People who service a milking station stand on a strip of wet concrete under its casing, and two equal plates, laid end to end, are to give them a safe foothold there. The strip is 2,500 mm long and 180 mm wide between the station's other floor fittings, the floor is flat, and each plate is held by M8 floor anchors. The station's arm can come down to 5 mm above the floor, manure and washing are daily, and 400 plates are needed a year.

The concrete carries the load, so the plate can be thin. The arm also demands it. I use 1.9 mm 304 sheet, 1,230 × 160 mm, so that two plates with a 4 mm joint cover 2,464 mm.

Grip comes from 91 raised bars in three rows, 38 mm apart and turned 45° alternately left and right, so a shoe finds an edge in every direction. Each is 20 × 4 mm on top and 1.5 mm high, with 45° flanks that form without tearing and wash clean. One small punch makes them all, stroke by stroke, which suits 400 a year better than a tool for the whole plate.

The middle row has 29 bars and stops 75 mm short of each end, to leave room for the anchors. If the outer rows stopped there too, 2 × 75 + 4 = 154 mm of smooth wet steel would lie across the joint, and a shoe about 100 mm wide could slip there. So the outer rows have 31 bars each, the last ones 570 mm to either side of the plate's middle. They clear the anchors, and cut the smooth stretch to 2 × 37 + 4 = 78 mm, which is narrower than the shoe.

The highest point is 1.9 + 1.5 = 3.4 mm, 1.6 mm below the arm. Two 9 mm holes, 1,160 mm apart, take the anchors. Ordinary M8 heads stand higher than the arm's lowest position, so the control must keep it up there. The outer edges are broken by 0.3 mm.

The model, in build123d:

```python
"""Kerb plate."""

from functools import cache
from build123d import *

SHEET = 1.9
EDGE_BREAK = 0.3  # brushed off the cut edges that a hand or a cow meets; small plates are tumbled instead
PLUGGED_HOLE = 40  # holes up to this size mostly lie under screw heads, buttons and glands, and are drawn square
CLEAR = {3: 3.4, 4: 4.5, 5: 5.5, 6: 6.6, 8: 9, 10: 11, 12: 14}
KERB = (1230, 160)
KERB_ANCHOR_SPAN = 1160
TREAD, TREAD_PITCH, TREAD_COUNT = (20, 4, 1.5), 38, (31, 3)
ADD, CUT = Mode.ADD, Mode.SUBTRACT
WAY = {"x": (1, 0, 0), "y": (0, 1, 0), "z": (0, 0, 1), "-x": (-1, 0, 0), "-y": (0, -1, 0), "-z": (0, 0, -1)}


def across(axis, at):
    return {"x": Plane.YZ.offset(at), "y": Plane.XZ.offset(-at), "z": Plane.XY.offset(at)}[axis]


def outline(plane, corners):
    """A closed sketch. A third number on a corner is its radius."""
    with BuildSketch(plane) as sketch:
        with BuildLine():
            Polyline(*[corner[:2] for corner in corners], close=True)
        make_face()
        for u, v, *radius in corners:
            if radius and radius[0]:
                fillet(sketch.vertices().sort_by_distance((u, v, 0))[0], radius[0])
    return sketch.sketch


def pad(axis, a, b, corners, mode=ADD):
    extrude(outline(across(axis, a), corners), b - a, dir=WAY[axis], mode=mode)


def boss(axis, a, b, d, spots=((0, 0),), mode=ADD):
    with BuildSketch(across(axis, a)) as sketch:
        with Locations(*map(tuple, spots)):
            Circle(d / 2)
    extrude(sketch.sketch, b - a, dir=WAY[axis], mode=mode)


def hole(axis, a, b, d, spots=((0, 0),)):
    boss(axis, a, b, d, spots, CUT)


def break_edges(t, size):
    """Chamfers outline, windows and large holes of a sheet of thickness t on both sides. A size of 0 leaves it as the laser cuts it."""
    if size:
        normals = {}
        for side in faces():
            for rim in side.edges():
                normals.setdefault(rim, []).append(side.normal_at(rim @ 0.5))
        square = [rim for rim, pair in normals.items() if abs(pair[0].dot(pair[-1])) < 0.1]
        chamfer([rim for rim in square if abs(rim.length - t) > 0.01 and (not rim.is_closed or 2 * rim.radius > PLUGGED_HOLE)], size)


def rect(u0, u1, v0, v1, r=0):
    return [(u0, v0, r), (u1, v0, r), (u1, v1, r), (u0, v1, r)]


def centred(width, height, r=0, at=(0, 0)):
    return rect(at[0] - width / 2, at[0] + width / 2, at[1] - height / 2, at[1] + height / 2, r)


def row(count, pitch, middle=0):
    return [middle + pitch * (k - (count - 1) / 2) for k in range(count)]


def grid(us, vs):
    return [(u, v) for u in us for v in vs]


@cache
def make_kerb_plate(broken=EDGE_BREAK):
    with BuildPart() as piece:
        length, width, height = TREAD
        pad("z", 0, SHEET, centred(*KERB))
        treads = [Pos(x, y) * Rot(0, 0, 45 * (-1) ** (i + j)) for i, x in enumerate(row(TREAD_COUNT[0], TREAD_PITCH)) for j, y in enumerate(row(TREAD_COUNT[1], TREAD_PITCH))
                  if y or abs(x) < KERB_ANCHOR_SPAN / 2 - TREAD_PITCH]  # the middle row leaves room for the anchors
        for z, mode in ((SHEET, ADD), (0, CUT)):
            with BuildSketch(Plane.XY.offset(z)) as sketch:
                with Locations(*treads):
                    RectangleRounded(length + 2 * height, width + 2 * height, 1.5 + height)
            extrude(sketch.sketch, height, taper=45, mode=mode)
        hole("z", 0, SHEET, CLEAR[8], grid(row(2, KERB_ANCHOR_SPAN), [0]))
        break_edges(SHEET, broken)
    return piece.part


result = make_kerb_plate()
```
